A hollow shaft in a robot's elbow is driven by a pinion of 40 teeth, module 2 and 20°, whose axis is 105 mm away. We need the gear on the shaft. It slides on from the rear over a diameter of 49.98 mm, up to a 70 mm flange with six M4 threads on a 61 mm circle. Behind the flange's face, the pinion's teeth lie from 2 to 15 mm, and a fixed plate begins at 17.3 mm. The gear turns at up to 1850 rpm in grease, reverses often, and carries 11.6 N m at peak. Build rate: 150 a year.

The centre distance settles the teeth: 2 × 105 / 2 − 40 = 65. They are 13 mm wide, to match the pinion, and carry only 11.6 / 0.065 = 180 N.

The gear is turned from 42CrMo4, hardened and tempered beforehand. The 50 mm bore is ground and the teeth are hobbed on it, so they run true to the shaft and no later quench moves them.

A boss 72 mm across and 2 mm high meets the shaft's flange and brings the teeth level with the pinion's. Six M4 screws clamp it, so reversing torque goes through friction and there is no key to work loose. Their heads sink into 5 mm counterbores, since only 2.3 mm is left between the gear and the plate behind.

CAD program (FreeCAD, mm):

```python
"""Roll gear. Z runs forward along the shaft; the face of the shaft's flange is at z = 182, and what lies behind it has a lower z."""

import math
import FreeCAD as App
import Part
from FreeCAD import Vector

BREAK = 0.5  # chamfer on turned and dressed edges
CLEARANCE = 4.5  # M4
COUNTERBORE = 8


def ring(pcd, count, start=0.0):
    return [polar(pcd / 2, start + 360 * k / count) for k in range(count)]


def polar(r, angle):
    return r * math.cos(math.radians(angle)), r * math.sin(math.radians(angle))


HOLLOW_SHOULDER_D = 50
MODULE, BACKLASH = 2, 0.04  # off each tooth
TEETH, Z0, Z1 = 65, 167, 180
FLANGE_D, FLANGE_Z = 72, 182


def turned(profile):
    """Revolves the polygon of (radius, level) about Z."""
    # drawn on -X, where the seam falls in a gap between teeth
    points = [Vector(-r, 0, level) for r, level in profile]
    face = Part.Face(Part.makePolygon(points + points[:1]))
    return face.revolve(Vector(0, 0, 0), Vector(0, 0, 1), 360)


def cut_teeth(blank, teeth, z0, z1):
    """Involute teeth of 20 degrees, with a tooth on +X."""
    pitch_r = MODULE * teeth / 2
    base_r, root_r, tip_r = pitch_r * math.cos(math.radians(20)), pitch_r - 1.25 * MODULE, pitch_r + MODULE + 0.3
    involute = lambda r: math.sqrt((r / base_r) ** 2 - 1) - math.acos(base_r / r)
    half_gap = lambda r: math.degrees((math.pi * MODULE / 2 + BACKLASH) / (2 * pitch_r) + involute(r) - involute(pitch_r))
    low = max(base_r, pitch_r - MODULE)
    flank = [(r, half_gap(r)) for r in (low + (tip_r - low) * k / 4 for k in range(5))]
    heel = flank[0][1] - math.degrees(0.15 * MODULE / root_r)

    left, right = [[Vector(*polar(r, side * a), z0) for r, a in flank] for side in (1, -1)]
    root_left, root_right = [Vector(*polar(root_r, side * heel), z0) for side in (1, -1)]
    spline_left, spline_right = Part.BSplineCurve(), Part.BSplineCurve()
    spline_left.interpolate(left)
    spline_right.interpolate(right)
    outline = Part.Wire([
        Part.makeLine(root_right, root_left),
        Part.makeLine(root_left, left[0]),
        spline_left.toShape(),
        Part.makeLine(left[-1], right[-1]),
        spline_right.toShape(),
        Part.makeLine(right[0], root_right),
    ])
    gap = Part.Face(outline).extrude(Vector(0, 0, z1 - z0))
    gaps = [gap.rotated(Vector(0, 0, 0), Vector(0, 0, 1), (k + 0.5) * 360 / teeth) for k in range(teeth)]
    return blank.cut(gaps)


tip_r = MODULE * (TEETH + 2) / 2
flange_r = FLANGE_D / 2
bore_r = HOLLOW_SHOULDER_D / 2
gear = turned([
    (tip_r - BREAK, Z0),
    (tip_r, Z0 + BREAK),
    (tip_r, Z1 - BREAK),
    (tip_r - BREAK, Z1),
    (flange_r, Z1),
    (flange_r, FLANGE_Z - BREAK),
    (flange_r - BREAK, FLANGE_Z),
    (bore_r + BREAK, FLANGE_Z),
    (bore_r, FLANGE_Z - BREAK),
    (bore_r, Z0 + BREAK),
    (bore_r + BREAK, Z0),
])

# M4 screws, with their heads sunk 5 into the back
for x, y in ring(61, 6):
    gear = gear.cut(Part.makeCylinder(COUNTERBORE / 2, 5, Vector(x, y, Z0)))
    gear = gear.cut(Part.makeCylinder(CLEARANCE / 2, FLANGE_Z - Z0, Vector(x, y, Z0)))

gear = cut_teeth(gear, TEETH, Z0, Z1)

result = gear
Part.show(result)
```
